Cables and hoses pass through the roll joint of a robot's forearm, and this tube, 480 a year, keeps them apart from the gears and grease around it. From the floor of its seat, a 55 mm bore 15 mm deep in an aluminium casting that may run 50 °C warmer than at assembly, it passes a spinning sleeve of 57 mm bore between 18 and 155 mm, carries a 55 mm lip seal between 156 and 163 mm that rubs at up to 30 rpm, and ends level with a housing face at 168 mm. Inside it must leave 50 mm for two split guide bushes, each held by a bead 0.5 mm high and 2.8 mm wide, centred at 4 and 158 mm; the only loads are drag from the lines and the seal.

A 55 mm outside and a 50 mm bore leave a 2.5 mm wall, ample for drag loads. I turn it from precision steel tube, C45. The seal needs a smooth, round running surface, and turning leaves a fine spiral that can carry grease past the lip, so I plunge-grind the outside from 150 to 164 mm to Ra 0.2 to 0.8 µm, and then black the tube. At 30 rpm that surface can stay unhardened.

The seat end is 0.09 mm over size and is shrunk into the casting. Aluminium grows away from steel by about 11 × 10⁻⁶ × 55 × 50 = 0.03 mm when warm, so about 0.06 mm of grip remains. Beyond the seat the outside drops to 55 mm, which leaves 1 mm all round inside the spinning sleeve.

The free end tapers by 1 mm in radius over its last 4 mm, to open the seal's lip as the joint is put together. Two internal grooves, 3 mm wide and 0.5 mm deep, take the beads of the bushes, and both mouths are chamfered so that the bushes start easily.

The part in build123d (millimetres):

```python
"""J4 tube."""

import math
from typing import NamedTuple
from build123d import *

UP = (0, 0, 1)
CUT = Mode.SUBTRACT


class Thread(NamedTuple):
    pitch: float
    tap_drill: float
    clearance: float
    head: float
    counterbore: float
    key: float


METRIC = {3: Thread(0.5, 2.5, 3.4, 5.5, 6.5, 2.5), 4: Thread(0.7, 3.3, 4.5, 7, 8, 3), 5: Thread(0.8, 4.2, 5.5, 8.5, 10, 4),
          6: Thread(1, 5, 6.6, 10, 11, 5), 8: Thread(1.25, 6.8, 9, 13, 14, 6), 10: Thread(1.5, 8.5, 11, 16, 18, 8),
          12: Thread(1.75, 10.2, 13.5, 18, 20, 10), 14: Thread(2, 12, 15.5, 21, 23, 12), 16: Thread(2, 14, 17.5, 24, 26, 14), 20: Thread(2.5, 17.5, 22, 30, 42, 17)}


def place(origin, z=UP, x=None):
    return Plane(origin, x_dir=x, z_dir=z).location


def point(frame, *at):
    return tuple(round(v, 4) for v in (frame * Pos(*at)).position)


def heading(frame, way):
    return tuple(round(v, 7) for v in (frame * Pos(*way)).position - frame.position)


class Seat(NamedTuple):
    """A round machined face or bore: its floor is at `at`, and it is cleared for `height` along `way`. A fit has a lead-in at its mouth."""
    note: str
    way: tuple
    at: tuple
    d: float
    height: float
    fit: bool = False

    def moved(self, frame):
        return self._replace(way=heading(frame, self.way), at=point(frame, *self.at))


class Pad(NamedTuple):
    """A flat machined face: an outline in `plane`, cleared from `level` to `top`."""
    note: str
    plane: Plane
    outline: list
    level: float
    top: float


class Holes(NamedTuple):
    """Holes whose mouths lie at `spots` and look along `way`. Kinds: drill, flat, ream, and tap with a thread so deep."""
    way: tuple
    spots: list
    d: float
    depth: float
    kind: str = "drill"
    thread: float = 0

    def moved(self, frame):
        return self._replace(way=heading(frame, self.way), spots=[point(frame, *s) for s in self.spots])


LEAD_IN = 0.8
PRESS = 0.06
SHRINK_FIT = 0.09  # steel in aluminium that runs warm
WRIST_TUBE = 55
WRIST_TUBE_BORE = 50
BEAD = 0.5
BEAD_GROOVE = 3


def bead(d, z, width=BEAD_GROOVE - 0.2):
    """The corners of a guide bush's bead, or of the groove for it, going up."""
    return [(d / 2, z - width / 2), (d / 2 + BEAD, z - width / 2), (d / 2 + BEAD, z + width / 2), (d / 2, z + width / 2)]


def tube_section(outside, bore, seat, length, grooves, press=PRESS):
    """The long lead-in at its free end opens the lip of its seal."""
    r, big = bore / 2, outside / 2
    return [(r + LEAD_IN, 0), (big - 0.5, 0), (big + press / 2, 1.5), (big + press / 2, seat), (big, seat + 1), (big, length - 4), (big - 1, length),
            (r + LEAD_IN, length), (r, length - LEAD_IN), *[corner for z in grooves for corner in bead(bore, z, BEAD_GROOVE)][::-1], (r, LEAD_IN)]


J4_TUBE_LENGTH = 168
J4_GROOVES = (4, J4_TUBE_LENGTH - 10)
J4_TUBE_SECTION = tube_section(WRIST_TUBE, WRIST_TUBE_BORE, 15, J4_TUBE_LENGTH, J4_GROOVES, SHRINK_FIT)


def outline_wire(corners):
    """A closed line through corners (u, v) or (u, v, radius), in the XY plane."""
    spots, turns = [Vector(*c[:2]) for c in corners], []
    for k, (corner, at) in enumerate(zip(corners, spots)):
        radius = corner[2] if len(corner) > 2 else 0
        back, on = (spots[k - 1] - at).normalized(), (spots[(k + 1) % len(spots)] - at).normalized()
        half = math.radians(back.get_angle(on)) / 2
        turns.append([at + back * (radius / math.tan(half)), at + (back + on).normalized() * (radius / math.sin(half) - radius), at + on * (radius / math.tan(half))] if radius else [at])
    edges = []
    for turn, following in zip(turns, turns[1:] + turns[:1]):
        if len(turn) == 3:
            edges.append(Edge.make_three_point_arc(*turn))
        if (following[0] - turn[-1]).length > 1e-6:
            edges.append(Edge.make_line(turn[-1], following[0]))
    return Wire(edges)


def sketch(corners, plane=Plane.XY, level=0):
    return Face(outline_wire(corners)).moved(plane.offset(level).location)


def slab(corners, z0, z1, plane=Plane.XY, taper=0, mode=Mode.ADD):
    """An outline extruded from z0 to z1; with a taper it narrows on the way."""
    face, way = sketch(corners, plane, z0), plane.z_dir * math.copysign(1, z1 - z0)
    if face.normal_at().dot(way) < 0:
        face = sketch(corners[::-1], plane, z0)
    return extrude(face, abs(z1 - z0), dir=way, taper=taper, mode=mode)


def turned(section, frame=Location(), mode=Mode.ADD, angle=360):
    """A half section (radius, z) revolved about the frame's Z axis."""
    return revolve(sketch(section, Plane.XZ).moved(frame), Axis(frame.position, Plane(frame).z_dir), angle, mode=mode)


def cutters(cut):
    if isinstance(cut, Pad):
        return [slab(cut.outline, cut.level, cut.top, cut.plane, mode=Mode.PRIVATE)]
    r = cut.d / 2
    if isinstance(cut, Seat):
        mouth = [(r, cut.height - LEAD_IN), (r + LEAD_IN, cut.height)] if cut.fit else [(r, cut.height)]
        return [turned([(0, 0), (r, 0), *mouth, (0, cut.height)], place(cut.at, cut.way), Mode.PRIVATE)]
    core = METRIC[cut.d].tap_drill / 2 if cut.kind == "tap" else r
    wall = [(r, -cut.thread), (core, -cut.thread)] if cut.kind == "tap" else []
    hole = turned([(0, 0), (r, 0), *wall, (core, -cut.depth), (0, -cut.depth)], mode=Mode.PRIVATE)
    return [hole.moved(place(spot, cut.way)) for spot in cut.spots]


def machined(cuts):
    """Cuts the seats and pads, then the holes."""
    for kinds in ((Seat, Pad), Holes):
        if tools := [tool for cut in cuts if isinstance(cut, kinds) for tool in cutters(cut)]:
            add(tools, mode=CUT)


section = J4_TUBE_SECTION
cuts = ()

with BuildPart() as piece:
    turned(section)
    machined(cuts)

result = piece.part
```
